- Draws glue from the bottom of a 2 litre pressure tank to the outlet in its lid.
- Datum: the lid's top face; heights up.
- Upper end: a hose union in the middle of the lid takes a 6.35 mm tube up to +6, and grips it with a ferrule.
- Tank floor: flat, at -185.3. The tank's bore is 127 mm.
- It should leave less than 100 ml behind, and must never be shut off by the floor, even if it is pushed in a little too far.
- Glue at up to 5 bar, inside and out. Solvents for cleaning.
- It comes out with the lid and is wiped down.
- Yearly quantity: 300.

Reaching low without being blocked is a matter of the lower end's shape. A square-cut tube that touched the floor would seal itself. This one is sawn at a 30 degree slant, so if its tip does touch, the rest of the mouth stays open.

The tip ends 1.5 mm above the floor. Air gets in once the level falls to about 4.6 mm, which leaves 4.6 x 12,700 mm², or about 60 ml.

The union fixes the outside at 6.35 mm. A 0.9 mm wall leaves a 4.55 mm bore. Pressure is equal inside and out, so the wall only has to resist the ferrule and handling.

It is 304 stainless tube, which stands the solvents. It is 188 mm long on its axis. After the two saw cuts both ends are deburred, inside and out: a burr would hinder the tube in the union or come loose into the glue, and a raw slanted tip would cut the hand that wipes it.

CAD program (OpenSCAD, mm):

```openscad
// Dip tube. Cut on the slant so that the bottom can't shut it.
//
// z = 0 is the middle of the slanted lower end, 182 mm below the lid's top face; z points up.

$fn = 96;
eps = 0.01;

DIP_D = 6.35;
DIP_L = 188;
DIP_WALL = 0.9;
DIP_MITRE = 30;

module tube() {
    translate([0, 0, -DIP_D])
        difference() {
            cylinder(d = DIP_D, h = DIP_L + DIP_D);
            translate([0, 0, -eps])
                cylinder(d = DIP_D - 2 * DIP_WALL, h = DIP_L + DIP_D + 2 * eps);
        }
}

module below_mitre() {
    rotate([0, -DIP_MITRE, 0])
        translate([-2 * DIP_D, -2 * DIP_D, -2 * DIP_D])
            cube([4 * DIP_D, 4 * DIP_D, 2 * DIP_D]);
}

difference() {
    tube();
    below_mitre();
}
```
